Spring-loaded locking pins set the seat and the thigh restraint of a gym machine; this part guides the pin and is welded into a 25.2 mm hole in either place. The pin is 9 mm in diameter, with a collar 14 mm across and 4 mm long, and is drawn back by 10 mm. Behind the collar sits a spring of 12 mm diameter, 22 mm long as fitted, and then a screw-in cap with 8 mm of M16 × 1.5 thread. The locked member is up to 8 mm thick and starts 2 mm beyond the guide's front end. At worst, the thigh restraint loads the pin sideways with 6.1 kN there. Two per machine, 600 a year.

The side load decides the guide's length. It acts up to 6 mm in front of the nose, so the pin levers inside its bore. With a 26 mm nose the peak pressure is about 140 MPa; a 12 mm nose would reach about 395 MPa, beyond the yield of S355. The bore is 9.2 mm, which gives the pin 0.2 mm of play.

Behind the nose, a 14.5 mm chamber 34 mm deep takes collar, spring and cap thread in line: 4 + 22 + 8 mm. Its step stops the collar, which sets how far the pin stands out. The diameter is also the tapping size for M16 × 1.5, so one drill serves both; the mouth is opened for 8 mm of thread and 3 mm of run-out.

The outside is plain 25 mm bar, 60 mm long, which drops into the 25.2 mm hole and welds well in S355. It is turned, and its bore and thread are masked when the frame is powder-coated.

The model, in OpenSCAD:

```openscad
// Pin barrel.

$fn = 96;

BARREL_D = 25;
BARREL_L = 60;
CHAMBER_D = 14.5;
NOSE_L = 26;
PIN_THREAD = 16;
PIN_THREAD_L = 8;
PIN_D = 9;
PIN_PLAY = 0.2;

eps = 0.01;

difference() {
    cylinder(d = BARREL_D, h = BARREL_L);

    // pin hole
    translate([0, 0, -eps])
        cylinder(d = PIN_D + PIN_PLAY, h = BARREL_L + 2 * eps);

    // chamber
    translate([0, 0, NOSE_L])
        cylinder(d = CHAMBER_D, h = BARREL_L - NOSE_L + eps);

    // thread bore
    translate([0, 0, BARREL_L - (PIN_THREAD_L + 3)])
        cylinder(d = PIN_THREAD, h = PIN_THREAD_L + 3 + eps);
}
```
